- Inside a servo motor's rear cover, this piece centres the rear bearing and carries the resolver.
- Datum: housing's rear face, z rearward; x right, y up from behind.
- Housing: bore 71 mm; M3 threads (±33, ±20); 3 mm dowel (−20, −33).
- Bearing 32 x 10 mm, z −12.5 to −2.5, must slide but not creep round. Wave spring behind it, 31.2 mm across, needs 3.5 mm and pushes 121 N.
- Resolver: front at z 3, rim 36.8 x 10 mm, turned for zeroing; three M3 clamp screws on a 44 mm circle from 90°, clamp heels at z 12.5.
- Spacer 17 mm across turns through the middle.
- Snap-in socket 7 x 13 mm, radius 27.5, 300°, for a 4 mm panel; lead tube 2.8 x 4.4 mm, radius 35.95, same angle.
- M4 earth screw at (28, 5), from the front.
- Cover's side and bottom walls start 36.9 mm from the axis; its corner bosses lie beyond x ±23.9, y −23.9 below and x ±22.6, y 23.9 above.
- 58 N across; 6,000 a year.

Bearing and resolver need one common axis, so both seats are in one piece. Its window, notch and bosses favour die casting in A380, with the fits turned afterwards.

The rim of a 4 mm web is the spigot in the housing bore. Four screw ears and a dowel ear, 3 mm thick, rest on the housing face and stay inside the cover.

The bearing seat is 32.02 mm, so the outer ring can follow the spring. A groove in it takes an O-ring against creep. The spring's floor lies at z 1, giving its 3.5 mm. A 2 mm wall separates it from the resolver seat at z 3, and the 24 mm throat clears the spacer.

The resolver seat is 36.84 mm, free enough to turn the stator. The clamp bosses end at z 12.5, half a millimetre below the resolver's rim, which suits clamps with a heel. The socket window and lead-tube notch are cast to size. The earth screw has its own thickened boss.

The model, in FreeCAD:

```python
"""Rear shield."""

import FreeCAD as App
import Part
from FreeCAD import Vector
from math import atan2, degrees, hypot, radians, sin, tan

BODY_W = 80
FLANGE_W = 90
FLANGE_T = 7
LEAD_IN = 0.5
SPIGOT_PLAY = 0.03
STOCK = 0.5  # on cast faces that are machined
DRAFT_IN = 3
CAST_R = 1
BLEND_R = 0.6
REAR_THREAD = 3
EARTH_THREAD = 4
PITCH = {2.5: 0.45, 3: 0.5, 4: 0.7, 5: 0.8}
CLEARANCE = {2.5: 2.7, 3: 3.4, 4: 4.5}
DRILL_POINT = 140
DOWEL_HOLE = 3.05
HOUSING_L = 177
HOUSING_END = FLANGE_T + HOUSING_L
REAR_SEAT_D = 71
CHANNEL_ANGLE = 300
SHIELD_SCREWS = (66, 40)
SHIELD_DOWEL = (-20, -33)
SEAL_GROOVE_W = 2.1
SEAL_GROOVE_DEPTH = 1.2
REAR_BEARING, REAR_BEARING_Z = (12, 32, 10, 18.4), 171.5  # 6201-2RS C3, floating
REAR_BEARING_END = REAR_BEARING_Z + REAR_BEARING[2]
FLOAT_PLAY = 0.02
WAVE_ROOM = 3.5
SHIELD_WEB, SHIELD_HUB_D, SHIELD_HUB_Z = 4, 39, -13
SHIELD_WALL, SHIELD_THROAT = 2, 24
EAR_D, EAR_T, EAR_ROOT = 7, 3, 0.8  # the ears also pilot the cover
CREEP_RING_Z = REAR_BEARING_Z + REAR_BEARING[2] / 2 - HOUSING_END
CREEP_GROOVE_D = REAR_BEARING[1] + 2 * SEAL_GROOVE_DEPTH
SPRING_SEAT = REAR_BEARING_END + WAVE_ROOM - HOUSING_END
RESOLVER_SEAT = SPRING_SEAT + SHIELD_WALL
RESOLVER_BOSS_D, CLAMP_CIRCLE, CLAMP_BOSS_D, CLAMP_ANGLE, CLAMP_DEPTH = 42, 44, 7, 90, 7
WINDOW_R, WINDOW, WINDOW_CORNER = 27.5, (7.3, 13.3), 2  # cast; it takes the stator's socket
RIM_NOTCH_FLOOR, RIM_NOTCH_D = 33.8, 11  # cast; it lets the brake's lead tube pass
EARTH, EARTH_BOSS_D, EARTH_BOSS_H = (28, 5), 8, 4
RESOLVER_D = 36.8
RESOLVER_STEP = 10
RESOLVER_PLAY = 0.04
WASHER_HEEL = 0.5
CLAMP_Z = RESOLVER_SEAT + RESOLVER_STEP - WASHER_HEEL
O = Vector(0, 0, 0)
Y = Vector(0, 1, 0)
Z = Vector(0, 0, 1)


def slope(angle):
    return tan(radians(angle))


def corners(spacing):
    return [(sx * spacing[0] / 2, sy * spacing[1] / 2) for sx, sy in ((1, 1), (-1, 1), (-1, -1), (1, -1))]


def outline(points, up=Y, origin=O):
    """A closed wire through points; a third number rounds that corner."""
    places = [origin + Vector(p[0], 0, 0) + up * p[1] for p in points]
    stops = []
    for i, p in enumerate(points):
        corner = places[i]
        if len(p) < 3:
            stops.append((corner, None, corner))
            continue
        a = (places[i - 1] - corner).normalize()
        b = (places[(i + 1) % len(places)] - corner).normalize()
        half = a.getAngle(b) / 2
        middle = corner + (a + b).normalize() * (p[2] / sin(half) - p[2])
        stops.append((corner + a * (p[2] / tan(half)), middle, corner + b * (p[2] / tan(half))))
    edges = []
    for i, (start, middle, end) in enumerate(stops):
        edges.append(Part.LineSegment(stops[i - 1][2], start).toShape())
        if middle is not None:
            edges.append(Part.Arc(start, middle, end).toShape())
    return Part.Wire(edges)


def turned(points):
    """A round piece from its half section (radius, z)."""
    return Part.Face(outline(points, Z)).revolve(O, Z, 360)


def ring(bore, outside, z0, z1):
    a, b = bore / 2, outside / 2
    return turned([(a, z0), (b, z0), (b, z1), (a, z1)])


def inside_corners(solid):
    """The sharp edges at which two faces of a casting meet in a valley."""
    valleys = []
    meeting = [(face, face.Edges) for face in solid.Faces]
    for edge in solid.Edges:
        faces = [face for face, edges in meeting if any(edge.isSame(e) for e in edges)]
        middle = edge.valueAt((edge.FirstParameter + edge.LastParameter) / 2)
        a, b = [face.normalAt(*face.Surface.parameter(middle)) for face in (faces[0], faces[-1])]
        if a.getAngle(b) > radians(10) and solid.isInside(middle + (a - b).normalize() * 0.05, 1e-6, False):
            valleys.append(edge)
    return valleys


def drilled_depth(size, depth):
    """How deep the tap drill's full diameter goes under a thread of that depth."""
    return depth + 2.5 * PITCH[size]


def blind_hole(d, depth, drill, drilled):
    """A tapped or reamed hole along -z, with the drilled hole and its point below it."""
    tip = drilled + drill / 2 / slope(DRILL_POINT / 2)
    return turned([(0, 0), (d / 2 + 0.2, 0), (d / 2, -0.2), (d / 2, -depth), (drill / 2, -depth), (drill / 2, -drilled), (0, -tip)])


def tapped_hole(size, depth):
    return blind_hole(size, depth, size - PITCH[size], drilled_depth(size, depth))


def plain_ear(x, y):
    """A drafted ear with round ends, pointing from the axis to (x, y)."""
    back, height = -STOCK, EAR_T + STOCK
    r = EAR_D / 2
    top = r - height * slope(DRAFT_IN)
    end = hypot(x, y)
    root = end * EAR_ROOT
    tip = Part.makeCone(r, top, height, Vector(0, end, back), Z, 180)
    heel = Part.makeCone(r, top, height, Vector(0, root, back), Z, 180).rotated(Vector(0, root, 0), Z, 180)
    profile = Part.makePolygon([
        Vector(-r, root, back), Vector(r, root, back), Vector(top, root, EAR_T), Vector(-top, root, EAR_T), Vector(-r, root, back)])
    middle = Part.Face(profile).extrude(Vector(0, end - root, 0))
    ear = middle.multiFuse([tip, heel]).removeSplitter().Solids[0]
    return ear.rotated(O, Z, degrees(atan2(y, x)) - 90)


def shield_ears():
    """Four ears for the screws and one for the dowel, blended into the web."""
    back, rim = -STOCK, REAR_SEAT_D / 2
    plain = [plain_ear(x, y) for x, y in (*corners(SHIELD_SCREWS), SHIELD_DOWEL)]
    ears = ring(RESOLVER_BOSS_D, FLANGE_W, back - 1, back).multiFuse(plain).removeSplitter().Solids[0]
    ears = ears.makeFillet(BLEND_R, inside_corners(ears))
    ears = ears.common(turned([(rim - 9, back), (rim - 0.3, back), (rim - 0.5, EAR_T), (rim - 9, EAR_T)]))
    return ears.multiFuse(plain).removeSplitter()


def shield_casting():
    """The rear shield as it leaves the die, parted at the back of its web."""
    inside = slope(DRAFT_IN)
    lean = SHIELD_WEB * inside
    back, face, nose, top = -STOCK, -STOCK - SHIELD_WEB, SHIELD_HUB_Z - STOCK, CLAMP_Z + STOCK
    rim, seat, cup, throat = REAR_SEAT_D / 2 + STOCK, REAR_BEARING[1] / 2 - STOCK / 2, RESOLVER_D / 2 - STOCK / 2, SHIELD_THROAT / 2 - STOCK
    casting = turned([
        (rim, back), (RESOLVER_BOSS_D / 2 + (top - back) * inside, back, CAST_R), (RESOLVER_BOSS_D / 2, top), (cup, top), (cup - 0.55, RESOLVER_SEAT + STOCK, CAST_R),
        (throat + 0.3, RESOLVER_SEAT + STOCK), (throat, SPRING_SEAT - STOCK), (seat - 0.65, SPRING_SEAT - STOCK, CAST_R), (seat, nose), (SHIELD_HUB_D / 2 - 0.45, nose),
        (SHIELD_HUB_D / 2, face, 1.5), (rim - 0.2, face)])
    casting = casting.rotated(O, Z, CLAMP_ANGLE)  # the seam lies under a clamp boss

    # the seams of the clamp bosses face the axis, inside the wall
    boss = Part.makeCone(CLAMP_BOSS_D / 2 + 0.3, CLAMP_BOSS_D / 2 - 0.1, top - back + 1, Vector(-CLAMP_CIRCLE / 2, 0, back - 1))
    bosses = [boss.rotated(O, Z, CLAMP_ANGLE + 180 + i * 120) for i in range(3)]
    bosses.append(Part.makeCone(EARTH_BOSS_D / 2 + 0.3, EARTH_BOSS_D / 2, EARTH_BOSS_H - back, Vector(*EARTH, back)))
    casting = casting.multiFuse(bosses).removeSplitter()

    wires = []
    for grow, z in ((0, face), (lean, back)):
        size = [s + 2 * grow for s in WINDOW]
        wires.append(outline([(WINDOW_R + x, y, WINDOW_CORNER + grow) for x, y in corners(size)], Y, Vector(0, 0, z)))
    window = Part.makeLoft(wires, True, True).rotated(O, Z, CHANNEL_ANGLE)
    notch = Part.makeCone(RIM_NOTCH_D / 2 + lean, RIM_NOTCH_D / 2, SHIELD_WEB, Vector(RIM_NOTCH_FLOOR + RIM_NOTCH_D / 2, 0, face))
    casting = casting.cut(window).cut(notch.rotated(O, Z, CHANNEL_ANGLE)).Solids[0]

    casting = casting.makeFillet(BLEND_R, inside_corners(casting))
    return casting.fuse(shield_ears()).removeSplitter()


def shield_spigot_cut():
    """The turned line of the spigot and the ears' seat."""
    r, face = (REAR_SEAT_D - SPIGOT_PLAY) / 2, -STOCK - SHIELD_WEB
    return [(r - LEAD_IN, face), (r, face + LEAD_IN), (r, 0), (BODY_W / 2 + 3, 0)]


def shield_bearing_cut():
    """The bored line of the floating bearing's seat and the spring's floor."""
    r = (REAR_BEARING[1] + FLOAT_PLAY) / 2
    return [(r + LEAD_IN, SHIELD_HUB_Z), (r, SHIELD_HUB_Z + LEAD_IN), (r, SPRING_SEAT), (SHIELD_THROAT / 2, SPRING_SEAT), (SHIELD_THROAT / 2, RESOLVER_SEAT + 1)]


def shield_resolver_cut():
    """The bored line of the resolver's seat."""
    r = (RESOLVER_D + RESOLVER_PLAY) / 2
    return [(r + 0.3, CLAMP_Z), (r, CLAMP_Z - 0.3), (r, RESOLVER_SEAT), (SHIELD_THROAT / 2 - 1, RESOLVER_SEAT)]


def through_hole(place, d):
    return Part.makeCylinder(d / 2, 60, Vector(*place, -30))


def make_shield():
    shield = shield_casting().common(Part.makeCylinder(FLANGE_W / 2, CLAMP_Z - SHIELD_HUB_Z, Vector(0, 0, SHIELD_HUB_Z)))
    spigot, bearing, resolver = shield_spigot_cut(), shield_bearing_cut(), shield_resolver_cut()
    cuts = [
        turned([*spigot, (spigot[-1][0], spigot[0][1])]).rotated(O, Z, CHANNEL_ANGLE),  # the seam falls in the rim notch
        turned([*bearing, (0, bearing[-1][1]), (0, SHIELD_HUB_Z)]),
        turned([*resolver, (0, RESOLVER_SEAT), (0, CLAMP_Z)]),
        ring(SHIELD_THROAT, CREEP_GROOVE_D, CREEP_RING_Z - SEAL_GROOVE_W / 2, CREEP_RING_Z + SEAL_GROOVE_W / 2),
    ]
    cuts += [through_hole(place, CLEARANCE[REAR_THREAD]) for place in corners(SHIELD_SCREWS)]
    cuts.append(through_hole(SHIELD_DOWEL, DOWEL_HOLE))
    cuts.append(through_hole(EARTH, EARTH_THREAD))
    clamp_hole = tapped_hole(REAR_THREAD, CLAMP_DEPTH).translated(Vector(CLAMP_CIRCLE / 2, 0, CLAMP_Z))
    cuts += [clamp_hole.rotated(O, Z, CLAMP_ANGLE + i * 120) for i in range(3)]
    for tool in cuts:
        shield = shield.cut(tool)
    return shield.removeSplitter()


result = make_shield()
Part.show(result)
```
